A glass code disc, 39 mm across with a 12 mm bore and 1 mm thick, must turn with a sensor's spindle so that its tracks at 17.5 mm radius run within 0.005 mm. Heights are from the sensor's mounting face. The spindle, 8.005 mm across with an M3 thread in its end, stops at 11.7 mm; the inner ring of its upper bearing ends at 9 mm and may be touched up to 10.5 mm diameter. The disc's underside belongs at 14.5 mm. A ring magnet, 12 × 8 × 3 mm, belongs at 16 to 19 mm. Speed reaches 3,000 rpm at about 85 °C. Each of 30,000 sensors a year takes one.

No turned seat holds a glass disc's tracks within 0.005 mm, since the bore isn't that true to the tracks. The hub therefore lets the disc be moved. Its seat is 11.8 mm in the 12 mm bore, which gives 0.1 mm each way for centring on the turning spindle before the adhesive is cured.

What the hub must give is a face that runs flat. Socket and disc face are turned in one chucking from 6061 bar, which is light and cuts finely.

The socket is 7.99 mm, 0.015 mm under the spindle. Aluminium grows more than stainless, but over 65 °C that costs only about 0.003 mm of grip. A 10 mm neck bears on the inner ring alone. A flange 20 mm wide and 2.5 mm thick carries the glass and stays inside the tracks.

The magnet slips over a 7.9 mm spigot. A 3.4 mm hole takes the screw that clamps the hub down.

CAD program (CadQuery, mm):

```python
"""Disc hub."""

import cadquery as cq

JOURNAL_GRIP = 0.005
HUB_GRIP = 0.015
SPINDLE_BEARING = (8, 16, 5)
SPINDLE_COLLAR = 10
SPACER_L = 2
BASE_PILOT_H = 3
DISC = (39, 12, 1)
DISC_Z = 14.5
DISC_PLAY = 0.2
HUB_D = 20
HUB_FLANGE = 2.5
HUB_SOCKET = 3
HUB_TOP = 19
TURN_MAGNET = (8, 12, 3)
CLEARANCE = {2: 2.4, 2.5: 2.9, 3: 3.4, 4: 4.5, 5: 5.5}  # ISO 273, medium
SPINDLE_CLAMP = 2 * SPINDLE_BEARING[2] + SPACER_L - BASE_PILOT_H

MOUTH = 0.3
SPINDLE_D = SPINDLE_BEARING[0] + JOURNAL_GRIP
HUB_BORE, DISC_SEAT, MAGNET_SEAT, MAGNET_Z = SPINDLE_D - HUB_GRIP, DISC[1] - DISC_PLAY, TURN_MAGNET[0] - 0.1, HUB_TOP - TURN_MAGNET[2]
HUB_OUTSIDE = [  # from the bearing to the screw's head
    (SPINDLE_COLLAR / 2, SPINDLE_CLAMP), (SPINDLE_COLLAR / 2, DISC_Z - HUB_FLANGE), (HUB_D / 2, DISC_Z - HUB_FLANGE), (HUB_D / 2, DISC_Z),
    (DISC_SEAT / 2, DISC_Z), (DISC_SEAT / 2, MAGNET_Z), (MAGNET_SEAT / 2, MAGNET_Z), (MAGNET_SEAT / 2, HUB_TOP - MOUTH), (MAGNET_SEAT / 2 - MOUTH, HUB_TOP)]
HUB_INSIDE = [(HUB_BORE / 2 + 0.2, SPINDLE_CLAMP), (HUB_BORE / 2, SPINDLE_CLAMP + MOUTH), (HUB_BORE / 2, SPINDLE_CLAMP + HUB_SOCKET)]
profile = [*HUB_OUTSIDE, (CLEARANCE[3] / 2, HUB_TOP), (CLEARANCE[3] / 2, SPINDLE_CLAMP + HUB_SOCKET), *HUB_INSIDE[::-1]]

result = cq.Workplane("XZ").polyline(profile).close().revolve(360, (0, 0, 0), (0, 1, 0))
```
